A magnetic ring (56 outside, 35 bore, 2 thick, read from below) tells a robot joint's output angle, and this hub carries it on a Ø17.96 aluminium tube that turns at up to 30 rpm. The ring must stand 0.5 mm above a sensor chip although the parts below add up differently in every joint, so the height is set at assembly and must then stay. Measured from the chip's top, the tube is plain from 5.1 below to 7.4 above, the motor shaft ends 4.6 below, a plastic bush begins 4.4 above, and the sensor's board, 1 below, comes within 20.8 of the axis on one side, leaving the side a quarter turn away open to a key; the place is dry, the only load is the ring itself, and 18,000 hubs are needed a year.

Since the gap varies from joint to joint, the hub slides: its Ø18 bore runs on the tube until the ring rests on a 0.5 mm feeler gauge, and one M3 set screw locks it. That saves shims and tight heights.

It is turned from 6061-T6 tube, then drilled and tapped in a jig. The ring sits on a Ø34.96 register, 1.5 long, and is bonded up against a Ø39 flange 1 mm thick. The register ends 0.5 above the ring's lower face, so only the ring meets the gauge.

Below it a Ø26 boss gives a 4 mm wall, as long as the set screw, so nothing sticks out. The boss passes the sensor board's edge with 7.8 to spare. The whole hub is 7.1 high, which leaves 1.0 to the motor shaft and 0.9 to the bush.

The part in build123d (millimetres):

```python
"""Large encoder hub. z runs up the joint's axis, and the sensor chip's top lies at z = 28.1."""

from collections import namedtuple
from math import acos, cos, dist, radians, sin, tan
from types import SimpleNamespace as Sizes
from build123d import *

LEAD_IN = 0.5
EDGE = 0.3
SLIP = 0.02
STATOR_BOND = 0.05  # the stator is bought to size, so its epoxy line goes into the bore
PITCH = {2.5: 0.45, 3: 0.5, 4: 0.7, 5: 0.8, 6: 1, 8: 1.25, 12: 1.75}
LARGE = Sizes(
    name="Large", r=58, wall=3.5, blend=10, bottom=-60, joint=-66.5, rim=40, slant=21,
    crown=68, crown_tilt=7, crown_round=9, bead=1.8, cap_wall=2.2, post_r=49.5, posts={45: 25, 135: 20, 225: 20, 315: 25},
    # size 25 gear unit
    # A stock unit has its inner bolts on 77; this one is ordered with them on 72, inside the coupling
    gear_r=55, gear_face=-52, gear_seat=-20, pitch_r=32, ring_r=41, ring_width=10, hat=3, screw=4,
    gear_circle=51, gear_screws=12, gear_screw=30, out_circle=36, out_screws=16, out_screw=25, out_grip=7, flange_back=-64.5,
    seal_r=50, seal_width=5, o_ring_r=46.8, shaft_seal_r=24,
    # motor, shaft and bearings
    stator_r=42.5, gap_r=31.5, stack=16, winding=5.5, stator_rim=2.2, rotor_bore=18, phases="WWVVUU", phase_amps=10, lead="AWG18",
    journal_r=15, cam_r=16.5, shaft_r=19, shaft_bore=12.5, bearing_r=21, bearing_width=7, tube_r=10, tube_bore=7.5,
    # The wave spring (free height, N a mm) preloads the bearings with 90 N, and with 65 to 115 N at the limits of its room
    wave_spring=(3.8, 50),
    # Brake: the disc spring (sheet, free and fitted height) presses with 147 N, so the star slips at 2.1 N m: 211 N m at the axis, and 168 after 0.3 of wear
    hub_r=17.5, clutch_r=23, disc_spring=(0.55, 1.35, 0.75), star_root=24.5, star_tip=31, star_tooth=6, star_round=3.5, brake_at=270,
    # From full speed the star strikes the catch with 2 kN; the bearing plate's screws (thread, length, degrees beside each standoff) grip 3 kN
    catch_d=5, guide=10, solenoid_r=42, plate_screw=(4, 12, 10), dowel_at=216,
    # Encoders: the master track has 64 pole pairs of 2.56
    sensor="iC-MU", pole_pairs=64, master_r=26.1, encoder_r=28, reader_hole=(9, 8.5), reader_at=90, reader="Encoder reader board", set_screw_at=180,
    # board
    board_r=53, board_hole=23, port_notch=(40, 48), notch_r=36, tie_r=46, bush_height=17, pin_window=(20, 7),
    sockets={"port": (0, 33, 11), "motor": (0, 33, -11), "tube": (90, 22, 0), "reader": (90, 32, 0), "brake": (270, 32, 0), "port bus": (0, 33, 24), "tube bus": (0, 18, 4)},
    rated=108, peak=150)
SMALL = Sizes(
    name="Small", r=38, wall=3, blend=8, bottom=-45.3, joint=-46.3, rim=23, slant=24,
    crown=55, crown_tilt=0, crown_round=8, bead=1.4, cap_wall=2, post_r=30.5, posts={60: 20, 180: 20, 300: 20},
    # size 14 gear unit
    gear_r=35, gear_face=-40.5, gear_seat=-20, pitch_r=18, ring_r=25, ring_width=6, hat=2.4, screw=3,
    gear_circle=32, gear_screws=8, gear_screw=20, out_circle=22, out_screws=8, out_screw=16, out_grip=5, flange_back=-54.3,
    seal_r=31, seal_width=4, o_ring_r=28.8, shaft_seal_r=15,
    # motor, shaft and bearings
    stator_r=25, gap_r=17.5, stack=8, winding=4, stator_rim=1.6, rotor_bore=10, phases="WVU", phase_amps=2, lead="AWG22",
    journal_r=8.5, cam_r=9.5, shaft_r=11, shaft_bore=6.5, bearing_r=13, bearing_width=5, tube_r=6, tube_bore=3.5,
    # The wave spring preloads the bearings with 35 N, and with 23 to 46 N at the limits of its room
    wave_spring=(3.5, 23),
    # Brake: the disc spring presses with 43 N, so the star slips at 0.36 N m: 36 N m at the axis, and 22 after 0.3 of wear
    hub_r=10, clutch_r=13.5, disc_spring=(0.25, 0.85, 0.45), star_root=13.5, star_tip=16.5, star_tooth=4, star_round=0.8, brake_at=240,
    # The star strikes with 0.6 kN, and the bearing plate's screws grip 1.4 kN
    catch_d=4, guide=7, solenoid_r=23, plate_screw=(3, 10, 14), dowel_at=167,
    # Encoders: the master track has 32 pole pairs of 3
    sensor="iC-MU150", pole_pairs=32, master_r=15.3, encoder_r=17, reader_hole=(8, 7), reader_at=120, reader="Wrist reader board", set_screw_at=195,
    # board
    board_r=34, board_hole=15, port_notch=(25, 32), notch_r=25, tie_r=29, bush_height=15, pin_window=(14, 5.5),
    sockets={"port": (0, 19, 5), "motor": (0, 18.5, -8.5), "tube": (180, 13, -2), "reader": (120, 20.5, 0), "brake": (240, 21, 0), "port bus": (0, 20, 16), "tube bus": (225, 13.5, 0)},
    rated=11, peak=28)
PLATE_THICK = 4
GREASE_WALL = 1
GREASE_RECESS = 1.3
STANDOFF = 18
HEAT_PLATE_THICK = 2
BOARD_WASHER = 0.5
BOARD_THICK = 1.6
STAR_Z = 3.2
STAR_THICK = 1.5
LINING = 0.5
THRUST_THICK = 0.8
THRUST_Z = STAR_Z - LINING - THRUST_THICK
ENCODER_HUB_Z = 9
READER_Z = 10
SET_SCREW_Z = 11.3
RING_THICK, HALL_CHIP, ENCODER_GAP = 2, 1, 0.5
OUTPUT_RING_Z = READER_Z + BOARD_THICK + HALL_CHIP + ENCODER_GAP
HALL_ROWS, SET_SCREW = 3.6, 4  # a sensor's middle lies between its two rows: the outer on the master track, the inner on the nonius track
CATCH_CLEAR = 0.5
for m in (LARGE, SMALL):
    m.inner = m.r - m.wall
    m.race_face = m.gear_face + m.ring_width + 1
    m.cam_top, m.stator_seat = m.gear_face + m.ring_width - 0.5, m.stator_r + STATOR_BOND
    m.stack_z = m.gear_seat + GREASE_WALL + 1 + m.winding
    m.winding_top = m.stack_z + m.stack + m.winding
    m.lead_r = (m.stator_r - m.stator_rim + m.gap_r + 1.3) / 2
    m.lead_exit = m.lead_r + 1.3
    m.deck = m.winding_top + 2.5
    m.plate = m.deck + PLATE_THICK
    m.front_bearing, m.rear_bearing = m.gear_face - m.bearing_width, m.plate - 1.5 - m.bearing_width
    m.grease_wall_r, m.tip_r, m.sensor_r = m.ring_r + 2.5, m.tube_r - 1, m.master_r - HALL_ROWS / 2
    m.spring_z, m.clutch_top = m.plate + THRUST_Z - m.disc_spring[2], m.plate + STAR_Z + STAR_THICK + LINING
    m.grease_wall_z, m.catch_length = m.gear_seat + GREASE_RECESS - GREASE_WALL, m.solenoid_r - m.star_tip - CATCH_CLEAR
    m.heat_plate = m.plate + STANDOFF
    m.board = m.heat_plate + HEAT_PLATE_THICK + BOARD_WASHER
    m.board_top = m.board + BOARD_THICK
    m.tie_post = (m.tie_r, m.sockets["port"][2] + 4, m.plate)
LARGE.trough, SMALL.trough = (4, 14), (3, 9.5)  # cored round the stator: the sleeve's wall, and the depth
Drilled = namedtuple("Drilled", "at along d depth tap pitch sink ream flat", defaults=(0, 0, 0, False, False))


def polar(r, angle, z=0, aside=0):
    a = radians(angle)
    return (r * cos(a) - aside * sin(a), r * sin(a) + aside * cos(a), z)


def corners(points):
    """A closed outline (r, z, break) with its corners broken: a positive break is a chamfer, a negative one a radius.
    Gives (r, z, radius of the arc that ends there; positive where it turns left)."""
    out = []
    for before, here, after in zip(points[-1:] + points[:-1], points, points[1:] + points[:1]):
        size, p = here[2] if len(here) > 2 else 0, Vector(here[:2])
        if not size:
            out.append((p.X, p.Y, 0))
            continue
        u, v = (Vector(before[:2]) - p).normalized(), (Vector(after[:2]) - p).normalized()
        back = size if size > 0 else -size / tan(acos(u.dot(v)) / 2)
        a, b = p + u * back, p + v * back
        out += [(a.X, a.Y, 0), (b.X, b.Y, 0 if size > 0 else size if u.cross(v).Z > 0 else -size)]
    return out


def half_section(points):
    """The sketch of a round piece, to be revolved about z."""
    line = corners(points)
    with BuildSketch(Plane.XZ) as sketch:
        with BuildLine():
            for a, b in zip(line[-1:] + line[:-1], line):
                if b[2]:
                    RadiusArc(a[:2], b[:2], -b[2])
                elif dist(a[:2], b[:2]) > 1e-6:
                    Line(a[:2], b[:2])
        make_face()
    return sketch.sketch


def radial(r, z, angles, **sizes):
    return [Drilled(polar(r, a, z), polar(-1, a), **sizes) for a in angles]


def bores(holes):
    """The solids that holes take away; threads are plain, at their major diameter."""
    cuts = []
    for h in holes:
        mouth = Plane(Vector(h.at) - Vector(h.along) * 0.01, z_dir=h.along)
        core = h.d - (h.pitch or PITCH[h.d]) if h.tap else h.d
        cuts.append(Solid.make_cylinder(core / 2, h.depth + 0.01, mouth))
        if h.tap:
            cuts[-1] = cuts[-1].fuse(Solid.make_cylinder(h.d / 2, h.tap + 0.01, mouth))
        if h.sink:
            cuts[-1] = cuts[-1].fuse(Solid.make_cone(h.sink / 2 + 0.01, 1, h.sink / 2 - 0.99, mouth))
    return cuts


def encoder_hub_section(m):
    """It is slid down the cable tube onto a feeler gauge that lies on the sensor, and a set screw in its boss keeps that air gap."""
    low, boss, face = m.plate + ENCODER_HUB_Z, m.tip_r + SET_SCREW, m.plate + OUTPUT_RING_Z
    seat = face + RING_THICK
    return [(m.tip_r, low, 0.2), (boss, low, EDGE), (boss, face + LEAD_IN), (m.hub_r - SLIP, face + LEAD_IN, EDGE), (m.hub_r - SLIP, seat), (m.hub_r + 2, seat),
            (m.hub_r + 2, seat + 1), (m.tip_r, seat + 1)]


def encoder_hub_holes(m):
    return radial(m.tip_r + SET_SCREW, m.plate + SET_SCREW_Z, [m.set_screw_at], d=3, depth=SET_SCREW + 3, tap=SET_SCREW + 1)


section = encoder_hub_section(LARGE)
holes = encoder_hub_holes(LARGE)

with BuildPart() as piece:
    revolve(half_section(section), Axis.Z)
    if holes:
        add(bores(holes), mode=Mode.SUBTRACT)

result = piece.part
```
